Oil has to get from a valve block to the far end of the cylinder beneath it. One pipe per unit, 1,000 a year.

Take the centre of the outlet in the block's end face as datum. The outlet is a 5 mm passage, looking along the cylinder. The inlet is another 5 mm passage in the top of the cylinder, 35 mm ahead and 23.5 mm lower, looking straight up. Either mouth may be recessed up to 3 mm to locate the pipe.

Pressure is 21 MPa, tested at 1.5 times that, with 10 to 20 L/min. The block is lowered onto the cylinder from above and welded there, and the pipe can be put into the block before that. From then on block and cylinder are one rigid steel unit, so nothing moves between the ends. Stones and mud strike the pipe, and there is no need ever to remove it.

Nothing moves and nothing has to come off, so the pipe is steel and welded at both ends; fittings would only add places to leak.

An 8 mm tube with a 1.5 mm wall keeps the 5 mm bore of the passages. At 21 MPa the hoop stress is 21 × (4² + 2.5²) / (4² − 2.5²) = 48 MPa, so the wall is there mainly for stones and for the weld. S355 matches both neighbours.

One 90 degree bend of 16 mm radius, two diameters, joins the openings. Each end runs 3 mm into its socket, which makes the legs 38 and 26.5 mm to the corner. The shorter one keeps 10.5 mm straight after the bend, enough to enter its socket squarely. The pipe goes into the block first and comes down onto the cylinder with it, since it could not be pushed into both sockets once the block is welded on. It is painted with the cylinder.

The part in CadQuery (millimetres):

```python
"""Feed pipe.

The origin is the centre of the pipe's end in the block, 3 mm behind the block's end face; x runs along the cylinder, z up.
"""

import cadquery as cq

BARREL_D = 63
STROKE = 36
BASE_AT = 10
BASE_T = 10
SPIGOT = 4
PISTON_L = 30
BARREL_AT = BASE_AT + BASE_T
ROD_AT = BARREL_AT + SPIGOT + PISTON_L  # the rod's shoulder, drawn in
GLAND_AT = ROD_AT + STROKE
BLOCK_AT = 41
BLOCK_L = 32
BLOCK_TOP = 74
UNLOCK_H = BLOCK_TOP - 19
ROD_PORT = GLAND_AT + 2
PIPE_D = 8
PIPE_WALL = 1.5
PIPE_R = 16
SOCKET = 3
PIPE_RUN, PIPE_DROP = ROD_PORT - BLOCK_AT - BLOCK_L / 2 + SOCKET, UNLOCK_H - BARREL_D / 2 + SOCKET

path = (
    cq.Workplane("XZ")
    .moveTo(0, 0)
    .lineTo(PIPE_RUN - PIPE_R, 0)
    .tangentArcPoint((PIPE_RUN, -PIPE_R), relative=False)
    .lineTo(PIPE_RUN, -PIPE_DROP)
)

pipe = (
    cq.Workplane("YZ")
    .circle(PIPE_D / 2)
    .circle(PIPE_D / 2 - PIPE_WALL)
    .sweep(path)
)

result = pipe
```
